Carrier for the lights in a water purifier's round display; 20,000 a year. It must keep each lamp's light out of its neighbours' windows.

Datum: front face z = 0, display centre; sizes in mm.
- A 112 film is stuck on the face.
- A surrounding ring has a 112.3 bore and a ledge at z = −2.5, open to 109.
- Five bar lights at x = 0, ±17, ±34, y = 18.5: heads 4 x 27, stems 2.8 x 25.
- Four icon lights at x = ±11.25, ±33.75, y = −18.5: heads 8 x 8, stems 3.8 x 6.
- All heads 1.3 thick, corners R1.95, undersides at z = −1.5; stems end at −14. All go in from the front.
- Cover behind, z = −12.5 to −15: window 80 square, four 7.6 holes at (±47, ±14).
- Lamp board, 1.6 thick, front at z = −15, held by 3.5 x 9.5 tapping screws at those holes.

Light must not leak between nine windows, so each light gets its own well: a sleeve behind the plate that reaches to z = −14.7, 0.3 mm short of the board. Sleeves that ended level with the stems, at z = −14, would leave the lamps in a 1 mm gap below them, and the lamps' sideways light could reach the neighbours' stems. So the sleeves run on 0.7 mm past the stems and surround the lamps. The board's designer is asked for lamps that fit the openings, 2.7 mm wide under the bars and 3.7 mm under the icons, and for no other parts under the sleeves' ends. The pockets are 0.1 mm larger all round than the lights, and 1.5 mm deep, so the 1.3 mm heads lie below the face and the film sticks flat over them.

The disc is 111.2 mm across and 2.5 mm thick, which fills the ring's seat. Four 7 mm bosses, 12.2 mm long, enter the cover's holes and locate the display. They end 0.3 mm short of the cover's inner face, so the board bears on the cover, and the screws clamp ring and cover between board and plate. Bosses level with that face would meet the board together with the cover, and if moulded slightly long would leave the ring loose. Each screw grips 9.5 − 1.6 − 0.3 = 7.6 mm, and stops 4.6 mm short of the plate, so it can't mark the face.

ABS, injection moulded. Wells and bosses all lie along the pull, with 0.6° of draft.

The model, in CadQuery:

```python
"""Display plate. Its face is z = 0; a well round each light guide keeps the lamps apart."""

from math import radians, sin
import cadquery as cq

WALL = 2.5
GAP = 0.4
DRAFT = 0.6
SLOPE = sin(radians(DRAFT))
PROUD = 13
LABEL_D = 112
FILM = 0.5
BOARD_GAP = 0.3  # bosses and wells stop so far short of the board, which bears on the cover
BAR, BARS = (4, 27), [(17 * k, 18.5) for k in range(-2, 3)]
ICON, ICONS = (8, 8), [(22.5 * (k - 1.5), -18.5) for k in range(4)]
DISPLAY_SCREWS = [(x, y) for x in (-47, 47) for y in (-14, 14)]
GUIDE_HEAD = 1.5
WELL_H = PROUD - FILM - BOARD_GAP  # 0.7 past the lights' stems, to surround the lamps
PILOT = 2.8
BOSS_D = 7


def peg(d, h, bore=0):
    """A drafted peg or ring on z = 0, with these sizes at its tip."""
    lean = abs(h) * SLOPE
    return (
        cq.Workplane("XZ")
        .polyline([(max(bore / 2 - lean, 0), 0), (d / 2 + lean, 0), (d / 2, h), (bore / 2, h)])
        .close()
        .revolve(360, (0, 0, 0), (0, 1, 0))
    )


def boss(h):
    return peg(BOSS_D, h, PILOT)


def rounded(length, width, r):
    return cq.Sketch().rect(length, width).vertices().fillet(r)


def rib(length, width, h, r):
    """A drafted block on z = 0, with these sizes at its root."""
    return cq.Workplane("XY").placeSketch(rounded(length, width, r)).extrude(h, taper=DRAFT)


def light_guide(size, play=0):
    """Room for a light guide: its flat head, and its stem run on to the well's end, round the lamp."""
    w, h = size
    head = (
        cq.Workplane("XY")
        .placeSketch(rounded(w + 2 * play, h + 2 * play, BAR[0] / 2 - 0.05 + play))
        .extrude(GUIDE_HEAD - 0.2 + 2 * play)
    )
    stem = rib(min(w, 5) - 1.2 + 2 * play, h - 2 + 2 * play, GUIDE_HEAD - WALL - WELL_H, 1)
    return head.union(stem).translate((0, 0, -GUIDE_HEAD))


def copies(body, places, z=0):
    """The body at each of the places, at height z."""
    solid = body.val()
    return (
        cq.Workplane("XY", origin=(0, 0, z))
        .pushPoints(places)
        .eachpoint(lambda loc: solid.moved(loc))
    )


plate = cq.Workplane("XY").circle(LABEL_D / 2 - GAP).extrude(-WALL)
plate = plate.union(copies(boss(FILM - PROUD + BOARD_GAP), DISPLAY_SCREWS, -WALL))
for size, places in ((BAR, BARS), (ICON, ICONS)):
    well = rib(min(size[0], 5) + 2.4, size[1] + 1.6, -WELL_H, 2)
    plate = plate.union(copies(well, places, -WALL))
    plate = plate.cut(copies(light_guide(size, 0.1), places))

result = plate
```
